An underwater vehicle's flooded hull needs a cross frame where its stern joins the body. Forty are needed a year. Dimensions are in mm: x from the centre line, the same on both sides, and z from the ground.

- Skin's inner face: x 261 at the sides; corner radius 88 about x 173, z 150 above, and 93 about x 168, z 137 below. Arcs join the corners, through z 278 on top and z 36 underneath at the centre line. M5 screws at x 164 on top, and 47° up, 8° up and 50° down round the corners.
- Flat belly panel at z 40, out to x 133.
- Rails 20 wide at x 117: upper undersides z 254, lower tops z 60; M6.
- Skid sleeves 10 across at x 157, ending at z 44; M6.
- Two housings at x 179, z 150, in liners 143.8 outside.
- Stern plates behind: M6 at x 80, z 85, 150 and 222. They bring 600 N forward, or 300 N up or down acting 489 aft.
- Mast drive in front: M6 at x 12, z 215 and 241.
- All screws are A4 stainless, and bond the frame to the vehicle's zinc anodes.
- Cables pass through the middle; water must drain.

Everything bolts to this frame from the front, the back or the rim, so a flat plate does the job. It is laser-cut from 12 mm 6061-T6, then bored, drilled and tapped in a jig and anodised against seawater. The threads and the seats under screw heads are masked and stay bare, so that the screws, set in conductive paste, join the frame to the zinc anodes. The thickness leaves 3.5 mm of metal on each side of an M5 thread in the edge.

The housing holes are 144 mm, which leaves 0.1 mm for adhesive round each liner. A laser doesn't hold that in 12 mm plate, so they are cut 2 mm under size and bored to 144 mm, +0.1/0. Outside them the narrowest web is 10 mm, so the skin threads there go right through.

A 120 × 124 mm window with 15 mm corners passes the cables, between the two rows of stern screws. With 300 N acting 489 mm aft, the upper pair takes 300 × 489 / 137 = 1,070 N, or 535 N a screw.

The top is cut level at z 254, which seats both upper rails. Notches 10 mm wide in the foot drain the hull.

The model, in FreeCAD:

```python
"""Aft rib, drawn flat: x from the centre line, y up from the ground (the brief's z), z aft from the front face."""

import math
import FreeCAD as App
import Part
from FreeCAD import Vector

SIDES = (1, -1)  # starboard, port
X, Y, Z = Vector(1, 0, 0), Vector(0, 1, 0), Vector(0, 0, 1)
PITCH = {3: 0.5, 4: 0.7, 5: 0.8, 6: 1, 8: 1.25, 10: 1.5}
CLEAR = {3: 3.4, 4: 4.5, 5: 5.5, 6: 6.6, 8: 9}
HULL = (265, 282, 32, 92, 97)  # half width, crown, keel, upper and lower corner radius
AXIS_Z, BILGE_Z = 150, 137  # centres of the upper and lower corners; the housings lie at the first
SKIN = 4
SIDE_X = 134
CROWN_SCREW_X, CORNER_SCREW_ANGLES = 164, (47, 8, -50)
SKID_SLEEVE_D = 10
SKID_SEAT_Z = 44
PLATE = 12
RAIL = 20
RAIL_X = 117
TOP_RAIL_Z = 254
BOTTOM_RAIL_Z = 40
LINER = 2
LIMBER = (20, 10)  # height and width of a slot whose upper half is a drain notch in the foot
SKID_X = 157
STERN_PLATE_X, STERN_PLATE_SCREW_Z = 74, (85, 150, 222)
BATTERY_D = 140
BATTERY_X = 179
BLOCK_SCREWS = ((12, 215), (12, 241))
RELEASE_X = 82


def polar(r, angle):
    return r * math.cos(math.radians(angle)), r * math.sin(math.radians(angle))


def both(points):
    return [(s * x, y) for s in SIDES for x, y in points]


def clear(x, y, m):
    """A clearance hole through the plate."""
    return [Part.makeCylinder(CLEAR[m] / 2, PLATE + 4, Vector(x, y, -1))]


def tapped(place, m, thread):
    """The bore and the thread of a hole in the rib's edge; place is its mouth and the way out of it."""
    point, way = place
    pitch = PITCH[m]
    start = point + way * 3
    return [Part.makeCylinder(round(m - pitch, 1) / 2, thread + 2 * pitch + 3, start, way * -1),
            Part.makeCylinder(m / 2, thread + 3, start, way * -1)]


def tapped_through(place, m, thickness):
    return tapped(place, m, thickness + 2 * PITCH[m])


def outline(points):
    """A face through corners, clockwise; a corner with a third number is reached by an arc of that radius."""
    edges = []
    for a, b in zip([points[-1], *points], points):
        start, end = Vector(a[0], a[1], 0), Vector(b[0], b[1], 0)
        if len(b) > 2:
            chord = end - start
            rise = b[2] - math.sqrt(max(0, b[2] ** 2 - chord.Length ** 2 / 4))
            middle = (start + end) * 0.5 + Vector(-chord.y, chord.x, 0) * (rise / chord.Length)
            edges.append(Part.Arc(start, middle, end).toShape())
        else:
            edges.append(Part.LineSegment(start, end).toShape())
    return Part.Face(Part.Wire(edges))


def block(x, y, wide, high):
    """A cutter through the plate, centred at x, y."""
    return Part.makeBox(wide, high, PLATE + 2, Vector(x - wide / 2, y - high / 2, -1))


def crown_radius(half, high, r):
    return ((half - r) ** 2 + high ** 2 - r ** 2) / (2 * (high - r))


def crown_end(half, high, r):
    """Where a crown runs into its corner, from the centre line at the height of the corner's centre."""
    sine = (half - r) / (crown_radius(half, high, r) - r)
    return half - r + r * sine, r * math.sqrt(1 - sine ** 2)


def hull_points(half, top, bottom, r_up, r_low, wall=0):
    half, high, deep, r_up, r_low = (v - wall for v in (half, top - AXIS_Z, BILGE_Z - bottom, r_up, r_low))
    (tx, tz), (bx, bz) = crown_end(half, high, r_up), crown_end(half, deep, r_low)
    return [(tx, AXIS_Z + tz, crown_radius(half, high, r_up)), (half, AXIS_Z, r_up), (half, BILGE_Z), (bx, BILGE_Z - bz, r_low),
            (-bx, BILGE_Z - bz, crown_radius(half, deep, r_low)), (-half, BILGE_Z, r_low), (-half, AXIS_Z), (-tx, AXIS_Z + tz, r_up)]


def on_crown(x, wall=0):
    big = crown_radius(HULL[0], HULL[1] - AXIS_Z, HULL[3])
    way = Vector(x / big, math.sqrt(big ** 2 - x ** 2) / big, 0)
    return Vector(0, HULL[1] - big, PLATE / 2) + way * (big - wall), way


def on_corner(angle, side, wall=0):
    r, z = (HULL[3], AXIS_Z) if angle > 0 else (HULL[4], BILGE_Z)
    way = Vector(side * polar(1, angle)[0], polar(1, angle)[1], 0)
    return Vector(side * (HULL[0] - r), z, PLATE / 2) + way * (r - wall), way


def fairing_screws(side, wall=0):
    return [on_crown(side * CROWN_SCREW_X, wall), *(on_corner(a, side, wall) for a in CORNER_SCREW_ANGLES)]


def rib_cuts():
    cuts = [block(0, TOP_RAIL_Z + 23, 2 * SIDE_X + 2, 46)]  # seat of the top rails
    for s in SIDES:
        cuts.append(block(s * RAIL_X, BOTTOM_RAIL_Z, RAIL + 0.4, 2 * RAIL))
    cuts.append(block(0, BOTTOM_RAIL_Z - 10, 2 * SIDE_X + 2, 20))
    for s in SIDES:
        cuts.append(Part.makeCylinder(BATTERY_D / 2 + LINER, PLATE + 2, Vector(s * BATTERY_X, AXIS_Z, -1)))
    high, wide = LIMBER
    for x, y in both([(RELEASE_X, BOTTOM_RAIL_Z)]):
        r = wide / 2
        shoulder = y + high / 2 - r
        notch = outline([(x - r, y - high / 2), (x - r, shoulder), (x + r, shoulder, r), (x + r, y - high / 2)])
        notch.translate(Vector(0, 0, -1))
        cuts.append(notch.extrude(Z * (PLATE + 2)))
    for s in SIDES:
        cuts.append(block(s * SKID_X, SKID_SEAT_Z - 5, SKID_SLEEVE_D + 2, 10))  # level seats for the skids' sleeves
    window = block(0, 134, 120, 124)  # the cables' window
    corners = [e for e in window.Edges if e.BoundBox.ZLength > PLATE]
    cuts.append(window.makeFillet(15, corners))
    return cuts


def rib_holes():
    holes = []
    for s in SIDES:
        crown, upper, middle, lower = fairing_screws(s, SKIN)
        holes += tapped(crown, 5, 11) + tapped(lower, 5, 11)
        holes += tapped_through(upper, 5, 13) + tapped_through(middle, 5, 13)
        holes += tapped((Vector(s * RAIL_X, TOP_RAIL_Z, PLATE / 2), Y), 6, 13)
        holes += tapped((Vector(s * RAIL_X, BOTTOM_RAIL_Z + RAIL, PLATE / 2), Y * -1), 6, 13)
        holes += tapped((Vector(s * SKID_X, SKID_SEAT_Z, PLATE / 2), Y * -1), 6, 14)
    for x, y in STERN_PLATE_SCREWS + both(BLOCK_SCREWS):
        holes += clear(x, y, 6)
    return holes


STERN_PLATE_SCREWS = both([(STERN_PLATE_X + PLATE / 2, z) for z in STERN_PLATE_SCREW_Z])

part = outline(hull_points(*HULL, SKIN)).extrude(Z * PLATE)
for cutter in rib_cuts() + rib_holes():
    part = part.cut(cutter)

result = part.removeSplitter()
Part.show(result)
```
